This is the top of a pressure cooker's lid handle and the upper half of its long grip. Heights from the lid's top, x along the grip from the lid's centre.
- It lies on a trim ring with a domed top, radius 320, apex at 23, and holds it down.
- Screws, 2.9 x 13 tapping, come from below at x = 40, y = ±15 (deck at 11.5) and at x = 208, y = 0 (boss top at -14).
- A selector hub, radius 15, reaches up to 31.
- A red indicator stem, 3.5 across, rises to 29.5 at x = 57, y = 15. It must be seen, not touched.
- A lock slider must be kept from lifting; its top is at 14.7 near x = 66 and -13.3 in the grip.
- So must a catch that sits astride the slider at x = 187, 10 long and up to -7.3, and the slider's spring, 5 across, which lies from x = 229 to 250 and reaches up to -11.3.
- The slider's button, 16 wide and up to -7.8, passes the grip's end at x = 266.
- A lug on the pot's handle, 27 long and up to -12.2, enters from the -y side at x = 187.
- The lower grip's top lies at -20.2. 100,000 a year.

A hand holds this piece and the screws need bosses, so it is one injection moulding in PA6-GF30 with a 2.5 mm wall. All its inner features point down, so the mould opens in one line.

The head is a dome about 65 mm wide that rises to 37.5, which clears the hub's edge by more than 1 mm. Its rim lies on the trim's dome. It runs smoothly into a grip about 40 mm wide that ends in a flat face at x = 266, with an opening for the button. The lower edge is at -19, just above the lower grip.

Three bosses, 6.5 mm across with tapered holes, take the screws. Ribs end 0.2 mm above the slider and the catch and 0.4 mm above the spring, so they stay down but run free.

A sleeve guides the indicator through a hole that narrows to about 4 mm, with a funnel at its foot to find the stem at assembly. The hole's mouth is at about 30.4, so the stem stops 0.9 mm inside. A notch on the -y side lets the lug in.

The model, in FreeCAD:

```python
"""Cover."""

import FreeCAD as App
import Part
from FreeCAD import Vector
from math import atan, degrees, hypot, radians, sqrt, tan

TOUCH = 0.05  # between curved faces that screws draw onto each other
STOP_X = 187
STOP_L = 27
STOP_H = 8
WALL = 2.5
PLAY = 0.2
SEAM_Z = -19
DECK_Z = 11.5
TRIM_DOME = dict(apex=23, radius=320, flat=22.4)
COVER_ROWS = [(-32.8, 3, 21.5), (-29, 15.5, 28), (-18, 27.5, 34.5), (0, 32.5, 37.5), (25, 31, 37.5), (55, 26.3, 33.5), (90, 22.4, 24.5),
              (130, 20.7, 13.5), (175, 19.9, 4.7), (220, 19.8, 0), (268, 21, -1)]  # x, half width, crown
GRIP_END = 266
HEAD_SCREWS, GRIP_SCREW_X, BOSS_D = [(40, 15), (40, -15)], 208, 6.5
FLOAT_X = 57
FLOAT_Y = 15
FLOAT_STEM = 3.5
SLIDER_W = 18
SLIDER_T = 3
BOLT_X = 160
BUTTON_X, BUTTON_W, BUTTON_H, POST_X = 250, 16, 8.5, 229
CATCH_W = 10
CATCH_H = 9
TONGUE_Z = SEAM_Z + WALL
OVER_SLIDER, OVER_WING = TONGUE_Z + SLIDER_T + 2 * PLAY, DECK_Z + SLIDER_T + 2 * PLAY
LOCK_SPRING = dict(wire=0.5, outer=5, active_coils=9, free_length=25.5, fitted_length=BUTTON_X - POST_X)


def cone(at, bottom_r, top_r, height):
    """An upright cone that stands on a point."""
    return Part.makeCone(bottom_r, top_r, height, Vector(*at))


def dome_z(r, apex, radius, flat):
    return min(apex - radius + sqrt(radius**2 - r**2), flat)


def dome(apex, radius, flat, grow=0):
    """All that lies under a spherical crown with a flat in its middle; grow moves its faces outward."""
    ball = Part.makeSphere(radius + grow, Vector(0, 0, apex - radius))
    return ball.cut(Part.makeBox(100, 100, 10, Vector(-50, -50, flat + grow)))


def arches(rows, rim, fullness, inset=0, count=30):
    """A smooth body along x: arches that stand on rim(x, half width) and rise to a curve through the rows."""
    path, wires = Part.BSplineCurve(), []
    path.interpolate([Vector(*row) for row in rows])
    length = path.length()
    for k in range(count + 1):
        t = path.parameterAtDistance(length * (k / count), path.FirstParameter)
        x, half, crown = path.value(t)
        dx, dy, dz = path.tangent(t)[0]
        foot, full = rim(x, half) - inset / 2, fullness(x)
        x, half, crown = x + inset * dy / hypot(dx, dy), half - inset * dx / hypot(dx, dy), crown - inset * (dx * hypot(dx, dy) + dz * dy) / hypot(dx, dy) / max(dx, 0.7)
        side = [(1, 0), (0.97, full), (0.45 + 0.4 * full, 1.6 - full / 2)]
        poles = [Vector(x, half * u, foot + (crown - foot) * v) for u, v in side + [(-u, v) for u, v in side[::-1]]]
        arch = Part.BezierCurve()
        arch.setPoles(poles)
        wires.append(Part.Wire([arch.toShape(), Part.makeLine(poles[-1], poles[0])]))
    return Part.makeLoft(wires, True, False, False, 8)


def cover_form(inset=0):
    body = arches(COVER_ROWS, lambda x, half: max(dome_z(hypot(x, half), **TRIM_DOME), SEAM_Z) - 2, lambda x: 0.7 + x / 2500, inset)
    x = GRIP_END - inset
    end = Part.makeBox(100, 200, 200, Vector(x, -100, SEAM_Z - 100))
    return body.cut(end.rotated(Vector(x, 0, SEAM_Z), Vector(0, 1, 0), -degrees(atan(0.03))))


def notch(at, across, width, height, angle, radius, run):
    """A trapezoid that stands on a point, extruded along run, with its upper corners rounded."""
    foot = across * (width / 2)
    top = across * (width / 2 - height / tan(radians(angle)))
    up = Vector(0, 0, height)
    points = [at - foot, at + foot, at + top + up, at - top + up]
    block = Part.Face(Part.makePolygon(points + points[:1])).extrude(run)
    upper = [e for e in block.Edges
             if e.CenterOfMass.z > at.z + 0.9 * height and abs(e.tangentAt(e.FirstParameter).dot(across)) < 0.5]
    return block.makeFillet(radius, upper)


def cover_notches():
    """The notch for the lower handle's lug, and the button's opening."""
    side_h, end_h = STOP_H + 2.5, WALL + BUTTON_H + 1.5
    lug = notch(Vector(STOP_X, -SLIDER_W / 2, SEAM_Z - 1), Vector(1, 0, 0), STOP_L + 5, side_h, 82, 3, Vector(0, -20, 0))
    button = notch(Vector(GRIP_END - 6, 0, SEAM_Z - 1), Vector(0, 1, 0), BUTTON_W + 1.6, end_h, 87, 2, Vector(12, 0, 0))
    return lug.fuse(button)


def stem_hole():
    """The way of the float's stem through the cover, with a funnel at its foot"""
    r = FLOAT_STEM / 2 + PLAY
    funnel = cone((FLOAT_X, FLOAT_Y, OVER_WING), r + 1, r + 0.25, 1.5)
    return funnel.fuse(cone((FLOAT_X, FLOAT_Y, OVER_WING + 1.5), r + 0.25, r + 0.05, 18.5))


def rectangle(x, z, length, width):
    """A level rectangle, centred on (x, 0, z)."""
    corners = [Vector(x + u * length / 2, v * width / 2, z) for u, v in ((-1, -1), (1, -1), (1, 1), (-1, 1), (-1, -1))]
    return Part.makePolygon(corners)


bosses = [(*at, DECK_Z) for at in HEAD_SCREWS] + [(GRIP_SCREW_X, 0, SEAM_Z + 2 * WALL)]
cover = cover_form()
end_face = max(cover.Faces, key=lambda f: f.CenterOfMass.x)
cover = cover.makeFillet(2, [max(end_face.Edges, key=lambda e: e.CenterOfMass.z)])
cover = cover.cut(cover_form(WALL))
cover = cover.cut(dome(**TRIM_DOME, grow=TOUCH))
cover = cover.cut(Part.makeBox(800, 200, 50, Vector(-400, -100, SEAM_Z - 50)))
cover = cover.cut(cover_notches())

# Screw bosses, a sleeve for the float's stem, and ribs that hold slider, catch and spring down
sleeve = cone((FLOAT_X, FLOAT_Y, OVER_WING), FLOAT_STEM / 2 + 2, FLOAT_STEM / 2 + 2.2, 20)
holders = [cone(at, BOSS_D / 2, BOSS_D / 2 + 0.3, 30) for at in bosses]
spread = 2 * 25 * tan(radians(0.5))
for x, length, z in ((FLOAT_X + 9, 8, OVER_WING), (BOLT_X, 12, OVER_SLIDER),
                     (STOP_X, CATCH_W, TONGUE_Z + CATCH_H + 2 * PLAY), (POST_X + 6, 14, TONGUE_Z + LOCK_SPRING["outer"] + 3 * PLAY)):
    lower = rectangle(x, z, length, 1.4)
    upper = rectangle(x, z + 25, length + spread, 1.4 + spread)
    holders.append(Part.makeLoft([lower, upper], True, True))
room = cover_form(WALL / 2).fuse(Part.makeCylinder(FLOAT_X, 8, Vector(0, 0, DECK_Z)))
cover = cover.fuse(sleeve.multiFuse(holders).common(room)).removeSplitter()

for at, depth in zip(bosses, (17, 17, 12.5)):
    cover = cover.cut(cone(at, 1.25, 1.09, depth))
cover = cover.cut(stem_hole())

result = cover
Part.show(result)
```
